We need the lower half of a handheld toy remote, 200,000 a year. Origin: middle of its outer back face, z up, mm.

It meets the front half at z 17, outline 141 x 73 with R12 corners. Four 2.2 x 6.5 screws enter from below at (±63.5, ±24.5). Two AA cells, each up to 14.5 x 50.5, lie end to end along x at y -22.5, z 9. Each end has a contact plate, 17 wide and 0.3 thick, with a 3.4 wide tab that is bent over at z 18; one carries a spring that needs about 5 mm. The battery door is 117.2 x 19.4 x 1.6, from x -57.8 to 59.4, with a 6 mm tab at its -x end and a 2.2 screw at x 56, which threads between z 5.6 and 9.6.

Above, the circuit board's underside is at z 18.2. Wells of the front half, 7.6 across, reach down to z 14.4 at (±17, -8.3) and (±17, 25.7). It must survive a 1.5 m drop.

A shallow ABS tray, 1.6 mm thick, moulds straight from the split, with no side cores. The cells load from below, so their bed is an arch that closes them off from the electronics. Its radius of 7.5 mm leaves 0.25 mm round the largest cell. With a 1.4 mm wall the arch tops out at z 17.9, just 0.3 mm under the board, so I cannot make it thicker. It is 106.7 mm long: two cells of 50.5 and two plates leave 5.1 mm for the spring.

At each end a groove 17.45 mm wide, wider than the bed, traps the contact plate; a slit lets its tab out on top. The case screws sit in deep wells, so that short screws reach the front's bosses.

The door lies flush with 0.2 mm of play all round. Six ribs on the side walls rise 2 mm past the split and guide the front half into line before the screws go in.

The part in FreeCAD (millimetres):

```python
"""Remote back."""

import math
import FreeCAD as App
import Part
from FreeCAD import Vector

DRAFT = 1
FACE = (141, 73)
CORNER_R = 12
SPLIT_Z = 17
SKIN = 1.6
BACK_EDGE = 2.4
CASE_SCREWS = [(x, y) for x in (-63.5, 63.5) for y in (-24.5, 24.5)]
BIG_PILOT = 1.75
BIG_CLEAR = 2.6
BIG_BOSS = 4.6
BIG_WELL = 4.8
AA_L = 50.3
AA_Y = -22.5
AA_Z = 9
TROUGH_R = 7.5
TROUGH_WALL = 1.4
CONTACT_T, CONTACT_W, CONTACT_Z, CONTACT_TAB = 0.3, 17, (1.8, 12.5, 22.5), 3.4
SPRING_FITTED = 5.5
TROUGH_END = AA_L + SPRING_FITTED / 2 + CONTACT_T
DOOR_X, DOOR_W, DOOR_SCREW_X, DOOR_TAB = (-57.8, 59.4), 19.4, 56, (6, 1.2)
CAPTIVE_THREAD = 4
CAPTIVE_L = 9.6


def tan(degrees):
    return math.tan(math.radians(degrees))


def post(d, z0, z1, taper=DRAFT):
    """A round post of diameter d at z0, which narrows by taper on its way to z1."""
    r0, r1 = d / 2, d / 2 - abs(z1 - z0) * tan(taper)
    if z1 < z0:
        z0, z1, r0, r1 = z1, z0, r1, r0
    if taper:
        body = Part.makeCone(r0, r1, z1 - z0, Vector(0, 0, z0))
    else:
        body = Part.makeCylinder(r0, z1 - z0, Vector(0, 0, z0))
    # the seam faces -x, where the door screw's boss runs into the trough
    return body.rotated(Vector(0, 0, 0), Vector(0, 0, 1), 180)


def outline(size, z, radius, at):
    """A rectangle centred on at, with round corners if it has a radius."""
    x, y = size[0] / 2 - radius, size[1] / 2 - radius
    corners = [Vector(at[0] + i * x, at[1] + j * y, z) for i, j in ((1, 1), (-1, 1), (-1, -1), (1, -1))]
    if not radius:
        return Part.makePolygon(corners + corners[:1])
    arcs = [Part.makeCircle(radius, c, Vector(0, 0, 1), 90 * i, 90 * i + 90) for i, c in enumerate(corners)]
    edges = []
    for arc, following in zip(arcs, arcs[1:] + arcs[:1]):
        edges += [arc, Part.makeLine(arc.Vertexes[-1].Point, following.Vertexes[0].Point)]
    return Part.Wire(edges)


def block(size, z0, z1, radius=0, taper=DRAFT, at=(0, 0), edge=0):
    """An outline at z0, which narrows by taper on its way up or down to z1, where edge rounds it."""
    inset = abs(z1 - z0) * tan(taper)
    end = outline([v - 2 * inset for v in size], z1, radius - inset if radius else 0, at)
    body = Part.makeLoft([outline(size, z0, radius, at), end], True, True)
    if edge:
        body = body.makeFillet(edge, [e for e in body.Edges if all(abs(v.Z - z1) < 1e-5 for v in e.Vertexes)])
    return body


def case_half(z, edge, inset=0):
    """From the split to the face or the back; with an inset, the room."""
    return block([v - 2 * inset for v in FACE], SPLIT_Z, z + math.copysign(inset, SPLIT_Z - z), CORNER_R - inset, edge=max(edge - inset, 0.8))


def trough(grow=0):
    """The arched bed of the two cells, which lie end to end."""
    r, end = TROUGH_R + grow, TROUGH_END + grow
    x = -end - 1
    left, right = Vector(x, AA_Y - r, AA_Z), Vector(x, AA_Y + r, AA_Z)
    arch = Part.Arc(left, Vector(x, AA_Y, AA_Z + r), right).toShape()
    bed = Part.makePolygon([right, Vector(x, AA_Y + r + 0.15, SKIN), Vector(x, AA_Y - r - 0.15, SKIN), left])
    body = Part.Face(Part.Wire([arch] + bed.Edges)).extrude(Vector(2 * (end + 1), 0, 0))
    return body.common(block((2 * end + 0.4, FACE[1] * 2), SKIN, AA_Z + r + 1, taper=0.6))


def contact_slots(grow=0):
    """At each end of the trough, a tapered groove that takes a contact plate."""
    return [block((1.3 + 2 * grow, CONTACT_W + 0.45 + 2 * grow), SKIN, CONTACT_Z[1] + 0.1 + grow, taper=0.6, at=(side * (TROUGH_END - 0.45), AA_Y))
            for side in (-1, 1)]


def door_block(z0, z1, grow=0):
    return block((DOOR_X[1] - DOOR_X[0] + 2 * grow, DOOR_W + 2 * grow), z0, z1, 2.5 + grow, taper=0, at=(sum(DOOR_X) / 2, AA_Y))


def screw_well(grow=0):
    return post(BIG_WELL + 2 * grow, SPLIT_Z - SKIN * (not grow), 0.8 * bool(grow), -0.7)


def door_tab_window():
    return block((6.6, DOOR_TAB[0] + 0.6), SKIN, 2 * SKIN + 0.2, taper=0, at=(DOOR_X[0] - 0.6, AA_Y))


def tab_slits():
    return [block((1.1, CONTACT_TAB + 0.6), AA_Z, AA_Z + TROUGH_R + SKIN, taper=0.6, at=(side * (TROUGH_END - 0.4), AA_Y))
            for side in (-1, 1)]


def wall_rib():
    """It stands on the wall at x = 0, and its tip rises past the split to guide the front housing."""
    profile = ((0.6, SKIN / 2), (0.6, SPLIT_Z), (-0.1, SPLIT_Z), (-0.15, SPLIT_Z + 1.4), (-0.45, SPLIT_Z + 2), (-1.4, SPLIT_Z + 2),
               (-1.8, SKIN / 2))
    points = [Vector(x, -1, z) for x, z in profile]
    rib = Part.Face(Part.makePolygon(points + points[:1])).extrude(Vector(0, 2, 0))
    return rib.common(block((8, 1.45), SKIN / 2, SPLIT_Z + 2, taper=0.6))


def make_rear_housing():
    x, y = FACE[0] / 2 - SKIN, FACE[1] / 2 - SKIN
    wall = TROUGH_WALL
    door_screw = Vector(DOOR_SCREW_X, AA_Y, 0)
    shell = case_half(0, BACK_EDGE).cut(case_half(0, BACK_EDGE, SKIN))

    # the walls round the trough, the door and the screws
    solids = [trough(wall), *contact_slots(wall), door_block(1, 2 * SKIN, 0.2 + wall).cut(door_tab_window())]
    solids.append(post(BIG_BOSS + 0.6, SKIN, CAPTIVE_L + 2.4).translated(door_screw))
    solids += [screw_well(wall).translated(Vector(px, py, 0)) for px, py in CASE_SCREWS]

    ribs = [(side * x, -16, 90 - 90 * side) for side in (-1, 1)]
    ribs += [(side * 18, y, 90) for side in (-1, 1)]
    ribs += [(side * 40, -y, -90) for side in (-1, 1)]
    for px, py, angle in ribs:
        solids.append(wall_rib().rotated(Vector(0, 0, 0), Vector(0, 0, 1), angle).translated(Vector(px, py, 0)))
    housing = shell.fuse(solids)

    housing = housing.cut([trough(), *contact_slots(), *tab_slits(), door_block(0, SKIN, 0.2)])
    holes = []
    for px, py in CASE_SCREWS:
        holes += [hole.translated(Vector(px, py, 0)) for hole in (screw_well(), post(BIG_CLEAR, 10, SPLIT_Z + 1, 0))]
    holes.append(post(BIG_CLEAR, SKIN, CAPTIVE_L - CAPTIVE_THREAD, 0.6).translated(door_screw))
    holes.append(post(BIG_PILOT + 0.1, SKIN, CAPTIVE_L + 1, 0.6).translated(door_screw))
    return housing.cut(holes).removeSplitter()


result = make_rear_housing()
Part.show(result)
```
